We need one knob that serves two M6 hexagon bolts on a laboratory evaporator. Both bolts have a head 10 mm across flats and 4 mm high. Take the head's bearing face as datum.

On a 20 mm bolt it locks the lift of the gas head. Fingers tighten it to 500 N mm, with about 40 N in all at the rim, shared by finger and thumb. The lift's housing lies 12.5 mm from the datum, on the shank side.

On a 50 mm bolt it is the lifter for the heating block. The bolt screws 12 mm into the block, and the hand pulls up its 0.8 kg. Between uses this one stands on the bench on its knob, bolt upright.

The knob must neither turn nor slide on the bolt's head. It lives in a fume hood and is wiped with ethanol. Each instrument takes two, so 2,000 a year.

The same knob must pass on a tightening torque and a pull, so I mould it over the bolt's head in glass-filled nylon, PA6-GF30.

- Grip: 25 mm across, which needs 500 / 12.5 = 40 N at the rim. Thirty flutes, 0.7 mm deep, keep fingers from slipping.
- Torque: the hexagon carries it. Half of each flat bears, so 500 / (6 × 1.44) = 58 N on 2.9 × 4 mm, or 5 MPa.
- Pull: plastic reaches 2 mm below the head and 3 mm above it, so the head is shut in both ways. The housing is still 10.5 mm away.
- Coring: a ring-shaped groove, 6.5 mm deep from below, parts the 14 mm hub from the rim. Without it the plastic beside the head would be 7.5 mm thick and would sink. The groove and the rim have draft.
- Top: flat over 22.6 mm, so the lifter stands on it.

The model, in build123d:

```python
"""Lock knob."""

from build123d import *

KNOB_D = 25
KNOB_H = 9
KNOB_Z = -2
FLUTES = 30
LOCK_L = 20
ABOVE = (Align.CENTER, Align.CENTER, Align.MIN)
CUT = Mode.SUBTRACT


def turned(profile):
    with BuildPart() as piece:
        with BuildSketch(Plane.XZ):
            Polygon(*profile, align=None)
        revolve(axis=Axis.Z)
    return piece.part


def knob_outside():
    """Moulded over the head of an M6 bolt, whose bearing face is at z = 0."""
    r, top = KNOB_D / 2, KNOB_Z + KNOB_H
    with BuildPart() as knob:
        add(turned([(0, KNOB_Z), (7, KNOB_Z), (7.2, top - 2.5), (r - 2.8, top - 2.5), (r - 2.6, KNOB_Z), (r, KNOB_Z), (r - 0.2, top - 1), (r - 1.2, top), (0, top)]))
        with Locations((0, 0, KNOB_Z)), PolarLocations(r + 0.1, FLUTES):
            Cone(0.8, 1, KNOB_H, align=ABOVE, mode=CUT)
    return knob.part


def hexagon(af, high, bore=0):
    with BuildPart() as nut:
        with BuildSketch():
            RegularPolygon(af / 2, 6, major_radius=False)
        extrude(amount=high)
        if bore:
            Hole(bore / 2)
    return nut.part


def make_lock_bolt(length=LOCK_L):
    with BuildPart() as bolt:
        add(hexagon(10, 4))
        add(turned([(0, -length), (2.3, -length), (3, 0.7 - length), (3, 0), (0, 0)]))
    return bolt.part


with BuildPart() as knob:
    add(knob_outside())
    add(make_lock_bolt(), mode=CUT)

result = knob.part
```
